Each of a server's five fan modules needs a pull that also locks it in place: 15,000 a year. Datum: fan axis (x, z) and the front face of the module's grille (y), in mm; +y points into the server.

- Grille sides: x = ±41.3. Shoulder rivets of 4 mm stand on them at y = 7, z = −31.5, as pivots. Pads on the sides rise to x = ±43 from y = 5.3 back, between z = −13.7 and 33.7.
- Cell: walls at x = ±43.2, roof at z = 41.5.
- Deck below: z = −42.5 to −41.5, with openings from y = 4.6 to 20 at both sides of the module.
- Clamping post: ends at y = −4, x = 0, z = 35. A captive thumbscrew there needs a 5.5 hole.
- It swings forward by 67 degrees. Shut, it must block the module and leave the 80 mm fan's intake as open as it can.

Pull and lock are one piece: an arch of 1 mm galvanised steel, from a progressive die, then tumbled because fingers hold it.

The arch's front lies at y = −5 to −4, flat on the clamping post. Its limbs are 6 mm wide and leave an opening of 72.8 mm. The top band is 11 mm high, enough for the thumbscrew's hole, and has a row of small holes as well.

Cheeks run back along the grille, 82.8 apart inside, 0.1 mm clear on each side. Beside the pads they stop at y = 2, so that they pass ahead of them.

Below the pivots each cheek ends in a toe that reaches z = −42.9, right through the deck. Its front edge at y = 5 stands 0.4 mm behind the opening's edge, so the module can't be drawn out. Swinging the arch forward lifts the toes out of the deck.

The part in CadQuery (millimetres):

```python
"""Fan handle. An arch that swings forward as a pull; shut, its toes stand behind the deck's edge."""

import cadquery as cq

SHEET = 1.0
FERRULE_HOLE = 5.5
DECK_Z = 45
FAN_Z = 86.5
GRILLE_W = 82.6
HANDLE_W = GRILLE_W + 2.2
HANDLE_Y = -5
HANDLE_PIVOT = (7, -31.5)
KNOB_Z = 35

half, (y, z) = HANDLE_W / 2, HANDLE_PIVOT
toe, foot, top = DECK_Z - 1.4 - FAN_Z, -28.5, 41
cheek = [(HANDLE_Y + 3, foot), (y - 4, z - 3), (y - 2, z - 8), (y - 2, toe), (y + 2, toe), (y + 4.5, z), (y + 2, z + 5), (2, z + 11), (2, KNOB_Z), (HANDLE_Y + 3, KNOB_Z)]

# Sheet bent at an inside radius of one thickness
inside = (
    cq.Workplane("XY", origin=(0, HANDLE_Y + SHEET, foot))
    .box(HANDLE_W - 2 * SHEET, 3 - SHEET, KNOB_Z - foot, centered=(True, False, False))
    .edges("|Z and <Y")
    .fillet(SHEET)
)
handle = (
    cq.Workplane("XY", origin=(0, HANDLE_Y, foot))
    .box(HANDLE_W, 3, KNOB_Z - foot, centered=(True, False, False))
    .edges("|Z and <Y")
    .fillet(2 * SHEET)
    .cut(inside)
)

# Top plate
front = cq.Workplane("XZ", origin=(0, HANDLE_Y, 0))
plate = front.center(0, top - 12).rect(HANDLE_W - 4, 24).extrude(-SHEET).edges("|Y").fillet(5.5)
handle = handle.union(plate)

# Cheeks
side = cq.Workplane("YZ", origin=(half - SHEET, 0, 0)).polyline(cheek).close().extrude(SHEET)
handle = handle.union(side).union(side.mirror("YZ"))

# Windows and holes in the face
opening = front.center(0, -10).rect(HANDLE_W - 12, 80).extrude(-SHEET).edges("|Y").fillet(3)
windows = (
    front.pushPoints([(x, KNOB_Z + 1) for x in (-24.5, -19.3, -14.1, 11, 16.2, 21.4, 26.6)])
    .rect(3.2, 3.2)
    .extrude(-SHEET)
)
handle = (
    handle.cut(opening)
    .cut(windows)
    .cut(front.pushPoints([(-35, KNOB_Z + 1)]).circle(3.5 / 2).extrude(-SHEET))
    .cut(front.pushPoints([(0, KNOB_Z)]).circle(FERRULE_HOLE / 2).extrude(-SHEET))
)

# Pivot holes
pivot = cq.Workplane("YZ").pushPoints([HANDLE_PIVOT]).circle(4.2 / 2).extrude(half, both=True)
result = handle.cut(pivot)
```
